We need the upper cutting blade of a pair of hand hedge shears, 50,000 a year. Take the pivot centre as datum, x toward the tip, y away from the cutting edge.

Its inner face slides on the partner blade. It turns on a greased 9.88 mm shoulder. A 4 mm steel tang lies on its outer face, joined by 5 mm rivets through 5.3 mm holes at (23.5, 6.5) and (-18.5, 4.5). The rivets' inner ends must stay below the sliding face.

The partner's edge swells outward at x = 77 and 132. Stems up to 10 mm must not slide forward. We want at least 180 mm of edge, ending no further than x = 260. Shut, the two blades' centrelines are still 0.7 degrees apart, and the edges must cross even at the tip. Behind the pivot, stay within 40 mm of it.

Forced, a stem at x = 55 pushes with 1.2 kN, and each rivet with 1.55 kN. Expect rain and sap.

The blade has to stay flat on one side and hold an edge on the other. I blank it from 3.5 mm C45 strip, harden it to about 48 HRC, grind the faces, set it to a slight arc and lacquer it. The bevel is ground last, at 24 degrees on the outer face, so the edge lies on the sliding face.

The model shows the blade straight, as it lies when the shears are shut. Left straight when free, it would miss one thing: nothing would press the edges together toward the tip, and thin stems would fold between them. So after the faces are ground, and before lacquering, I have the outer face peened, which sets the blade to an even arc toward its partner, from x = 40 to 230, and brings the free tip 1 mm over. I ask the partner's designer for the same arc, so that closing the shears springs both blades straight, and the edges press. The bevel is ground with the blade held flat, so that the edge keeps its line.

The edge runs 210 mm, from x = 25 to 235. It swells outward at x = 47 and 101, staggered from the partner's swells, so the two edges form pockets that hold a stem. At the tip the edge lies 3.5 mm past the centreline. The 0.7 degree opening takes back only 1.4 mm on each blade, so the edges still cross.

The pivot hole is reamed to 10 mm. Each rivet hole has a 90 degree countersink, 9 mm wide, in the sliding face, which gives the rivet's tail room to spread below the surface. The heel is rounded and stays within about 31 mm of the pivot.

The model, in FreeCAD:

```python
"""Upper blade."""

from math import radians, sin, tan

import FreeCAD as App
import Part
from FreeCAD import Vector

BLADE_T, BLADE_TIP, EDGE_L, BEVEL, LAND = 3.5, 235, 210, 24, 0.1
EDGE_Y, EDGE_END = -10.5, (BLADE_TIP, -3.5, 2)
UPPER_EDGE = [(29, EDGE_Y, 30), (47, -13, 70), (72, -9.5, 80), (101, -13.5, 100),
              (135, -9.5, 150), (185, -9, 400), EDGE_END]
BLADE_BACK = [(BLADE_TIP, 2, 3), (210, 11, 120), (165, 17.5, 400), (115, 20, 800)]
BLADE_HEEL = [(-29, 20, 14), (-29, -19, 10), (-13, -19, 15), (2, -14, 20), (14, -14, 10), (22, EDGE_Y, 8)]
NOSE_RIVET = (23.5, 6.5)
RIVET_SINK = 9
HEEL_RIVET = (-18.5, 4.5)
RIVET_HOLE = 5.3
RIVETS = [NOSE_RIVET, HEEL_RIVET]
PIVOT_HOLE = 10


def corner(before, row, after):
    """Start, middle and end of the arc that rounds a corner."""
    point, radius = Vector(*row[:2]), row[2]
    back = (Vector(*before[:2]) - point).normalize()
    ahead = (Vector(*after[:2]) - point).normalize()
    half = back.getAngle(ahead) / 2
    setback = radius / tan(half)
    middle = point + (back + ahead).normalize() * (radius / sin(half) - radius)
    return point + back * setback, middle, point + ahead * setback


def outline(rows, z=0):
    """Closed outline through rows of x, y and corner radius (0 for a sharp corner)."""
    corners = [corner(rows[i - 1], row, rows[(i + 1) % len(rows)]) for i, row in enumerate(rows)]
    last = corners[-1][2]
    edges = []
    for row, (start, middle, end) in zip(rows, corners):
        edges.append(Part.LineSegment(last, start).toShape())
        if row[2] > 0:
            edges.append(Part.Arc(start, middle, end).toShape())
        last = end
    return Part.Wire(edges).translated(Vector(0, 0, z))


def edge_line(edge):
    """The cutting edge, run on past the tip."""
    before, tip = (Vector(*row[:2]) for row in edge[-2:])
    end = tip + (tip - before).normalize() * BLADE_T
    return [(BLADE_TIP - EDGE_L, EDGE_Y, 0), *edge[:-1], (end.x, end.y, 0)]


edge = UPPER_EDGE

line = edge_line(edge)
slope, clear = Vector(0, 1 / tan(radians(BEVEL)), 1), 2 * EDGE_Y

# drawn straight, as it lies when the shears are shut; the free blade is set to an even arc
# toward its partner (-z), from x = 40 to 230, 1 mm at the tip
blade = Part.Face(outline(edge + BLADE_BACK + BLADE_HEEL)).extrude(Vector(0, 0, BLADE_T))

below = [(x, y + clear, 0) for x, y, _ in (line[-1], line[0])]
bevel = Part.Face(outline(line + below, LAND)).extrude(slope * BLADE_T)
blade = blade.cut(bevel)

# the rivets are sunk from below
blade = blade.cut(Part.makeCylinder(PIVOT_HOLE / 2, BLADE_T))
for x, y in RIVETS:
    blade = blade.cut(Part.makeCylinder(RIVET_HOLE / 2, BLADE_T, Vector(x, y, 0)))
    blade = blade.cut(Part.makeCone(RIVET_SINK / 2, 0, RIVET_SINK / 2, Vector(x, y, 0)))

result = blade.removeSplitter()
Part.show(result)
```
